Two guide rods keep the tool of an electric cylinder from turning. This piece holds their ball bushings at the cylinder's front. Datum: its face on the cylinder, on the push rod's axis.

- Cylinder cap: round nose Ø45.96, 12 mm long. Four M6 bolts on 45 × 45 mm go in from the front. One Ø4 dowel stands 4 mm out at (13, −27).
- Rods: Ø16, at x ±57.5, y 0.
- Bushings: behind the piece, with flanges Ø48 (up to 0.2 under size), 34 mm across flats and 6 mm thick, each with four M4 screws on 22 × 31 mm (x × y).
- Load: 120 N up or down on each rod, 130 mm ahead of the bushing.
- Room: 19 mm forward of the datum face, where the tool plate comes in an overrun.
- Indoors, dusty; 500 a year.

All the seats that set the rods' positions should be cut in one clamping, so they all open to the rear face of a flat plate, milled from 6061: 164 × 64 × 15 mm, anodised black.

The centre bore, Ø46, sits on the cap's nose. Each bushing flange is centred by a seat only 1 mm deep, cut to the flange's two Ø48 arcs and 36 mm wide, so the flats stay free. The bushing's body stays behind the plate, and the rod needs only a Ø17 hole.

Each rod's 120 N at 130 mm tips its bushing with 15.6 N m. Across screws 31 mm apart that is 503 N a pair, or 252 N on each M4. They get threads right through the plate.

The M6 heads sink into counterbores 7 mm deep, with 8 mm of plate under them, so the front stays flat toward the tool plate. At 15 mm the plate leaves 4 mm of the room free.

The part in build123d (millimetres):

```python
"""Guide plate."""

import math
from build123d import *

BREAK, LEAD_IN = 0.3, 0.5  # chamfers on edges and at seats
DRILL_POINT = 140
CLEAR = {4: 4.5, 5: 5.5, 6: 6.6, 8: 9}
COUNTERBORE = {4: (8, 4.4), 5: (10, 5.5), 6: (11, 7), 8: (15, 8.6)}
DOWEL_D = 4
DOWEL_HOLE = 8
DOWEL_SLIP = 4.1
DOWEL_SLIP_DEPTH = 5.5


def grid(dx, dy):
    return [(-dx / 2, -dy / 2), (dx / 2, -dy / 2), (dx / 2, dy / 2), (-dx / 2, dy / 2)]


def moved(points, dx=0, dy=0):
    return [(x + dx, y + dy) for x, y in points]


BOLTS = grid(45, 45)
CAP_DOWEL, GUIDE_DOWEL, HOUSING_DOWEL, PLATE_DOWEL = grid(26, 54)  # dowel places of the cylinder's four joints; this plate uses only GUIDE_DOWEL
NOSE_D = 46
GUIDE_W, GUIDE_H, GUIDE_T, GUIDE_R = 164, 64, 15, 5
GUIDES = [(-57.5, 0), (57.5, 0)]
ROD_HOLE = 17
BUSHING_FLANGE = 48
REGISTER_W = 36
REGISTER_R = 2.5
REGISTER_DEPTH = 1
BUSHING_HOLES = grid(22, 31)
BUSHING_SCREWS = [p for x, _ in GUIDES for p in moved(BUSHING_HOLES, x)]


def section(outline):
    """Half section through the axis, from (diameter, z) corners."""
    with BuildSketch(Plane.XZ) as half:
        with BuildLine():
            Polyline([(d / 2, z) for d, z in outline], close=True)
        make_face()
    return half.sketch


def point_length(d):
    return d / 2 / math.tan(math.radians(DRILL_POINT / 2))


def hole(points, z, way, *steps, tip=False, mouth=BREAK):
    """Cuts stepped holes of (diameter, depth) from the face at z; way is +1 or -1 along Z."""
    outline, top = [(0, 0), (steps[0][0] + 2 * mouth, 0)], mouth
    for d, depth in steps:
        outline += [(d, top), (d, depth)]
        top = depth
    outline = [*dict.fromkeys(outline), (0, top + tip * point_length(steps[-1][0]))]
    cutter = Solid.revolve(section([(d, z + way * h) for d, h in outline]).face(), 360, Axis.Z)
    with Locations(*points):
        add(cutter, mode=Mode.SUBTRACT)


def dowel_holes(points, z, way, pressed):
    hole(points, z, way, (DOWEL_D, DOWEL_HOLE) if pressed else (DOWEL_SLIP, DOWEL_SLIP_DEPTH), tip=True)


def end_edges(part):
    """The outer rims of a plate's two faces."""
    faces = part.faces().sort_by(Axis.Z)
    return faces[0].outer_wire().edges() + faces[-1].outer_wire().edges()


def register_outline():
    with BuildSketch() as seat:
        Circle(BUSHING_FLANGE / 2)
        Rectangle(REGISTER_W, 2 * BUSHING_FLANGE, mode=Mode.INTERSECT)
        fillet(seat.vertices(), REGISTER_R)
    return seat.sketch


with BuildPart() as plate:
    with BuildSketch():
        RectangleRounded(GUIDE_W, GUIDE_H, GUIDE_R)
    extrude(amount=GUIDE_T)
    chamfer(end_edges(plate), BREAK)
    hole([(0, 0)], 0, 1, (NOSE_D, GUIDE_T), mouth=LEAD_IN)
    with BuildSketch():
        with Locations(*GUIDES):
            add(register_outline())
    extrude(amount=REGISTER_DEPTH, mode=Mode.SUBTRACT)
    registers = plate.faces().sort_by(Axis.Z)[0].inner_wires().filter_by(lambda w: abs(w.bounding_box().center().X) > NOSE_D / 2)
    chamfer(registers.edges(), BREAK)
    hole(GUIDES, REGISTER_DEPTH, 1, (ROD_HOLE, GUIDE_T), mouth=LEAD_IN)
    hole(BUSHING_SCREWS, 0, 1, (4, GUIDE_T), mouth=0)
    hole(BOLTS, GUIDE_T, -1, COUNTERBORE[6], (CLEAR[6], GUIDE_T))
    dowel_holes([GUIDE_DOWEL], 0, 1, False)

result = plate.part
```
